- Right foot of a standing toy dinosaur of 50 g: three toes and a heel. It carries the leg and a separate set of claws.
- Datum: the screw hole in the shin's flat underside, 8 mm above the table.
- The shin reaches 5.3 mm forward, 4.4 back, 8.5 inboard and 4.3 outboard, with a 0.35 mm bevel round its underside. Its front slants back to 3.9 mm forward at the outboard side, where both corners are rounded to 3.8 mm.
- Its screw hole suits a 1.7 mm tapping screw. A locating hole, 1.7 mm across and 1.8 deep, lies 2.1 mm back and 5.8 inboard.
- The ABS claws have a tongue 4.4 mm wide, from 0.3 to 1.4 mm above the table, with two 1.6 mm holes 6.1 and 10.1 mm forward and 0.8 inboard.
- The claws' rear face curves through 10.9 mm forward at 11.5 inboard, 14.7 at 1.5 inboard, and 8.8 at 8 outboard.
- Room: 16 mm inboard, 13 outboard.
- Yearly need: 300,000.

What matters here is a flat stance and two clean joints. ABS is stiff, and it glues well to the claws. The foot is injection-moulded as a hollow shell open at the sole, so a plain two-plate mould parted there makes it without slides.

The top is 1.5 mm thick and flat where it meets the shin. A 1.9 mm clearance hole takes the screw, whose head disappears in the hollow. A 1.6 mm peg, 1.5 mm high, enters the locating hole, so one screw is enough and the foot can't turn.

At the front the toes are cut off along the claws' curve, with the upper edge rounded to 0.6 mm. A notch in the front wall lets the tongue in. Two posts come down from the roof and end in 1.5 mm pegs for the tongue's holes; they place the claws while the glue sets. The tongue and pegs stay 0.3 mm above the table, so the foot stands on its own rim.

The part in FreeCAD (millimetres):

```python
"""Right foot. The toes point to -x, outboard is +y and the table is z = 0; the datum, the shin's screw hole, lies at (2.5, 17, 8)."""

import math
import FreeCAD as App
import Part
from FreeCAD import Vector

FOOT = [  # the right foot
    (2.6, 15.4, -0.5, 4.6, 6.5, 18, 0, 0, 3, 1),  # ankle
    (-8, 16.3, -0.5, 11.2, 4.7, 8.1, 0, 0, 2.1, 4),  # middle toe
    (-4.3, 21, -0.5, 8, 4.8, 5.7, -11, 0, 2.1, 2.2),  # outer toe
    (-6.5, 9.9, -0.5, 9, 4.5, 5.4, 5, 0, 2.1, 2.2),  # inner toe
    (5.7, 17.2, -0.5, 6.9, 4.3, 6.4, 0, 0, 2.2, 0.8),  # heel
]
TOE_ENDS = [(-6.2, 2), (-8.4, 5.5), (-11.2, 11), (-12.2, 15.5), (-9.9, 20), (-6.3, 25), (-3.8, 28)]  # x, y
DRAFT, SKIN_DRAFT = 0.7, 1.2  # degrees
BODY_WALL = 1.5
PLAY = 0.1  # between mouldings that nest
SCREW_HOLE_D = 1.9
PEG_D = 1.6
LEAD_IN = 0.4  # chamfer on pegs
FAR = 80  # reach of a cut that goes right through
ANKLE_Z = 9.6
FOOT_Z = 8
TOE_R = 0.6
FOOT_SCREW, FOOT_PEG = (2.5, 17), (4.6, 11.2)  # x, y
POST_X, POST_Y = (-2.9, 6.4), (8.7, 15)  # the square inner side of the ankle
CLAW_PEGS, TONGUE_Z = [(-7.6, 16.2), (-3.6, 16.2)], (0.3, 1.4)
tan = lambda degrees: math.tan(math.radians(degrees))


def depth(point, masses, up):
    """How far a point lies outside the blended masses. Under its widest line each mass runs on to the parting, with draft."""
    total = FAR
    for u0, v0, w0, a, b, c, turn, slope, n, blend in masses:
        cos, sin, du, dv = math.cos(math.radians(turn)), math.sin(math.radians(turn)), point[0] - u0, point[1] - v0
        along, across = du * cos + dv * sin, dv * cos - du * sin
        high = up * (point[2] - w0 - tan(slope) * along)
        u, v, w = abs(along) / a + 1e-9, abs(across) / b, max(high, 0) / c
        r, rise = (u**n + v**n + w**n) ** (1 / n), w ** (n - 1) / c
        steep = math.hypot(math.copysign(u ** (n - 1), along) / a - up * tan(slope) * rise, v ** (n - 1) / b, rise)
        own = (r - 1) * r ** (n - 1) / steep + tan(SKIN_DRAFT) * min(high, 0)
        total = min(total, own) - max(blend - abs(total - own), 0) ** 3 / (6 * blend**2)
    return total


def skin(masses, centre, size, wall=0, arches=48):
    """One smooth solid, lofted through arches that stand on a flat base through centre; size gives its rough half sizes, with a negative height if it hangs. With wall: the room inside."""
    def point(along, over):
        ray = (size[0] * math.cos(along), size[1] * math.sin(along) * math.cos(over), size[2] * math.sin(along) * math.sin(over))
        inside, outside = 0, 3
        for _ in range(20):
            k = (inside + outside) / 2
            spot = [c + k * r for c, r in zip(centre, ray)]
            inside, outside = (k, outside) if depth(spot, masses, math.copysign(1, size[2])) < -wall else (inside, k)
        return Vector(*spot)

    def arch(points):
        curve = Part.BSplineCurve()
        curve.interpolate(Points=points, Parameters=[float(j) for j in range(arches + 1)])
        return Part.Wire([curve.toShape(), Part.makeLine(points[-1], points[0])])

    sections = [[point(math.pi * (i + 0.5) / arches, math.pi * j / arches) for j in range(arches + 1)] for i in range(arches)]
    for end in (sections[0], sections[-1]):  # the two smallest arches are flat
        base = end[0]
        normal = (end[arches // 2] - base).cross(end[-1] - base)
        normal.normalize()
        end[:] = [spot - normal * (spot - base).dot(normal) for spot in end]
    return Part.makeLoft([arch(points) for points in sections], True, False, False, 8)


def post(start, end, d, draft=DRAFT):
    """A round post or hole, d across at its start, that widens toward its end."""
    start, axis = Vector(*start), Vector(*end) - Vector(*start)
    if draft:
        return Part.makeCone(d / 2, d / 2 + axis.Length * tan(draft), axis.Length, start, axis)
    return Part.makeCylinder(d / 2, axis.Length, start, axis)


def peg(tip, root, d, draft=DRAFT):
    """A post with a lead-in at its tip."""
    return post(tip, root, d, draft).common(post(tip, root, d - 2 * LEAD_IN * tan(30), 30))


def block(xs, ys, zs, draft=DRAFT):
    """A rib or pocket over xs and ys, true at zs[0], that widens toward zs[1]."""
    def grown(z, g):
        corners = [
            Vector(xs[0] - g, ys[0] - g, z),
            Vector(xs[1] + g, ys[0] - g, z),
            Vector(xs[1] + g, ys[1] + g, z),
            Vector(xs[0] - g, ys[1] + g, z),
        ]
        return Part.makePolygon(corners + corners[:1])

    return Part.makeLoft([grown(zs[0], 0), grown(zs[1], abs(zs[1] - zs[0]) * tan(draft))], True, True)


def toe_line(back, lean):
    """All that lies ahead of the toes' ends, moved back; its face leans back by lean."""
    def outline(z):
        points = [Vector(x + back + z * tan(lean), y, z) for x, y in TOE_ENDS]
        corners = [points[-1], Vector(-FAR, points[-1].y, z), Vector(-FAR, points[0].y, z), points[0]]
        curve = Part.BSplineCurve()
        curve.interpolate(points)
        return Part.Wire([curve.toShape()] + [Part.makeLine(a, b) for a, b in zip(corners, corners[1:])])

    return Part.makeLoft([outline(-3), outline(ANKLE_Z + 4)], True, True)


def foot_room(wall):
    softer = [(*row, blend + wall) for *row, blend in FOOT]  # the core has no creases between the toes
    room = skin(softer, (-1, 15.5, -4), (13, 10, 9), wall + PLAY).cut(toe_line(wall, 1))
    return room.cut(Part.makeBox(2 * FAR, 2 * FAR, FAR, Vector(-FAR, -FAR, FOOT_Z - wall)))


def tongue_notch():
    x, y = CLAW_PEGS[0]
    return block((x - 6, x - 1), (y - 2.3, y + 2.3), (TONGUE_Z[1], -1))


def ankle_post():
    """The square side of the ankle, with rounded corners, that narrows toward the top."""
    corner_r = 0.5
    x0, x1 = POST_X[0] + corner_r, POST_X[1] - corner_r
    y0, y1 = POST_Y[0] + corner_r, POST_Y[1] - corner_r

    def outline(z, inset):
        arcs = [
            Part.makeCircle(corner_r - inset, Vector(x, y, z), Vector(0, 0, 1), angle, angle + 90)
            for x, y, angle in ((x1, y1, 0), (x0, y1, 90), (x0, y0, 180), (x1, y0, 270))
        ]
        edges = []
        for a, b in zip(arcs, arcs[1:] + arcs[:1]):
            edges += [a, Part.makeLine(a.Vertexes[-1].Point, b.Vertexes[0].Point)]
        return Part.Wire(edges)

    height = FOOT_Z + 1
    return Part.makeLoft([outline(-0.5, 0), outline(-0.5 + height, height * tan(DRAFT))], True, True)


def make_right_foot():
    foot = skin(FOOT, (1.5, 15.5, -1), (13, 10, 9), arches=64)
    foot = foot.cut(toe_line(0, 1))
    toe_face = min(foot.Faces, key=lambda f: f.CenterOfMass.x)
    foot = foot.makeFillet(TOE_R, [max(toe_face.Edges, key=lambda e: e.CenterOfMass.z)])
    foot = foot.fuse(ankle_post())
    foot = foot.common(Part.makeBox(2 * FAR, 2 * FAR, FOOT_Z, Vector(-FAR, -FAR, 0)))
    foot = foot.cut(foot_room(BODY_WALL).cut([post((x, y, TONGUE_Z[1]), (x, y, FOOT_Z), PEG_D + 1.2) for x, y in CLAW_PEGS]))
    foot = foot.cut(tongue_notch())
    pegs = [peg((x, y, TONGUE_Z[0]), (x, y, TONGUE_Z[1] + 1), PEG_D - PLAY, 0) for x, y in CLAW_PEGS]
    pegs.append(peg((*FOOT_PEG, FOOT_Z + 1.5), (*FOOT_PEG, FOOT_Z - 0.5), PEG_D, 0))
    foot = foot.fuse(pegs).removeSplitter()
    return foot.cut(post((*FOOT_SCREW, FOOT_Z - 2), (*FOOT_SCREW, FOOT_Z + 1), SCREW_HOLE_D, 0))


result = make_right_foot()
Part.show(result)
```
